- Fixed stop for a robot's upper arm, at both ends of its travel. It may be spent in a full-speed hit.
- Datum: shoulder axis, x to the rear, y up.
- It sits in a 16 mm gap between a fixed upright and the moving arm. A reducer case of 80 mm radius also stands in that gap.
- Upright: 11 mm holes at (210, -18), (190, -32), (214, -48); 12 mm dowel holes at (188, 2), (226, -70).
- The arm's stop ring spans radii 81 to 107 mm. Its flat ends arrive 22 mm above or below the x axis.
- Energy: about 190 J. Torque must stay below 2,060 Nm.
- Replaceable with the arm in place.
- 50 a year, plus spares.

This stop has to yield before the reducer suffers, so it is ductile S235, laser cut, 15 mm thick in the 16 mm gap.

A finger 32 mm wide reaches in to 86 mm radius, 6 mm clear of the reducer case. That leaves 6 mm on each flank for a soft pad, which takes slow contacts. The finger is fully plastic at 235 x 15 x 32² / 4 = 902 Nm. With the load at mid-pad, 64 mm from the root radii, that is 14 kN, or 1,350 Nm at the shoulder. Contact at the pad's outer edge gives 1,770 Nm, so the plate must yield below 273 MPa. At 1,350 Nm, 190 J takes 8°.

Two 12 mm dowel holes take the blow, and three M10 threads only clamp. Screws enter from the upright's side, so nothing stands out toward the arm, and the piece lifts out upward. The 10 mm root radii keep the bend from starting as a crack.

The model, in FreeCAD:

```python
"""Shoulder bumper."""

import FreeCAD as App
import Part
from FreeCAD import Vector

BUMPER_DOWEL_D = 12
FINGER_W = 32
FINGER_TIP = 86
FINGER_ROOT = 170
FINGER_BLEND = 10
BUMPER_FOOT = [(FINGER_ROOT, -28), (206, -86), (244, -86), (244, -62), (212, 12), (183, 28), (FINGER_ROOT, 28)]
BUMPER_SCREWS, BUMPER_DOWELS = [(210, -18), (190, -32), (214, -48)], [(188, 2), (226, -70)]  # M10
DOG_T = 15


def holes(points, d, depth):
    return [Part.makeCylinder(d / 2, depth, Vector(x, y, 0)) for x, y in points]


def near(shape, point):
    """The upright edge at a corner of the outline."""
    x, y = point
    return [
        e for e in shape.Edges
        if all(abs(v.X - x) < 1e-4 and abs(v.Y - y) < 1e-4 for v in e.Vertexes)
    ][0]


def bumper_outline():
    """Drawn about the shoulder axis, like the upright."""
    points = [
        (FINGER_TIP, -FINGER_W / 2),
        (FINGER_ROOT, -FINGER_W / 2),
        *BUMPER_FOOT,
        (FINGER_ROOT, FINGER_W / 2),
        (FINGER_TIP, FINGER_W / 2),
    ]
    return Part.Face(Part.makePolygon([Vector(x, y, 0) for x, y in points + points[:1]]))


p = bumper_outline().extrude(Vector(0, 0, DOG_T))
corners = [(FINGER_ROOT, FINGER_W / 2), (FINGER_ROOT, -FINGER_W / 2), *BUMPER_FOOT[1:-1]]
p = p.makeFillet(FINGER_BLEND, [near(p, corner) for corner in corners])
p = p.cut(holes(BUMPER_SCREWS, 10, DOG_T) + holes(BUMPER_DOWELS, BUMPER_DOWEL_D, DOG_T))

result = p
Part.show(result)
```
